Two upright rails guide the motor cup of a mower's cutter when the owner changes the cutting height. Distances are from the cutter's axis, measured across the mower, and from the floor of the well in which the cup moves. The ribs and rails stand 14 mm in front of that axis.

- The cup has a rib on each side, of glass-filled polypropylene. It is 40 mm high, 4 mm thick at its top and 3.3 mm at its lower end, with its tip 38 mm from the axis.
- The rib's lower end travels from 1.5 to 41.5 mm above the floor.
- The well's ceiling is 90 mm above the floor. The chassis will grip the last 6 mm at each end in a socket made to suit the rail.
- Room: between 26 and 46 mm from the axis.
- Load: about 5 N sideways at each end of the rib.
- Damp, with grass dust, and no grease. 100,000 a year.

Glass-filled plastic sliding on glass-filled plastic would scour itself, so the rail is a separate piece in acetal, which runs dry. It is a plain channel, 10.4 x 9.5 mm and 89.4 mm long, which leaves 0.6 mm in the 90 mm height for tolerance.

The slot is 4.2 mm wide at its bottom and 6.2 mm deep. The rib laps 6 mm into it, with 0.2 mm left before its tip. Flanks of about 3 mm and a back of 3.3 mm keep the section even, so it cools straight, and 5 N hardly bends them. The slot runs out at both ends, so dirt can be pushed along and the rail fits either way up.

Half a degree of draft opens the slot toward its mouth, and the core forms slot and flanks in one pull. Play is 0.2 mm at the rib's thick end and 0.9 mm at its thin end. I accept the small lean this allows.

CAD program (FreeCAD, mm):

```python
"""Guide rail. Drawn lying on its back, with the origin in the back's middle; its slot opens along z.
In the mower x points up, and the back stands 41.5 mm from the cutter's axis with the slot toward the cup."""

import math
import FreeCAD as App
import Part
from FreeCAD import Vector

WALL = 3.5
FLOOR = 95
ROOF = 192
CUP_RIB = (38, 4)
RAIL = (9.5, 10.4, ROOF - FLOOR - 2 * WALL - 0.6)
RAIL_X = 32


def tan(degrees):
    return math.tan(math.radians(degrees))


def oblong(wide, long, z):
    x, y = wide / 2, long / 2
    return Part.makePolygon([Vector(-x, -y, z), Vector(x, -y, z), Vector(x, y, z), Vector(-x, y, z), Vector(-x, -y, z)])


def block(wide, long, z0, z1, draft):
    """A drafted extrusion: the outline holds at z0 and narrows toward z1."""
    inset = (z1 - z0) * tan(draft)
    return Part.makeLoft([oblong(wide, long, z0), oblong(wide - 2 * inset, long - 2 * inset, z1)], True, True)


deep, wide, long = RAIL
rail = block(long, wide, 0, deep, draft=0.5)
rail = rail.cut(block(long + 2, CUP_RIB[1] + 0.2, RAIL_X + deep - CUP_RIB[0] - 0.2, deep, draft=-0.5))

result = rail
Part.show(result)
```
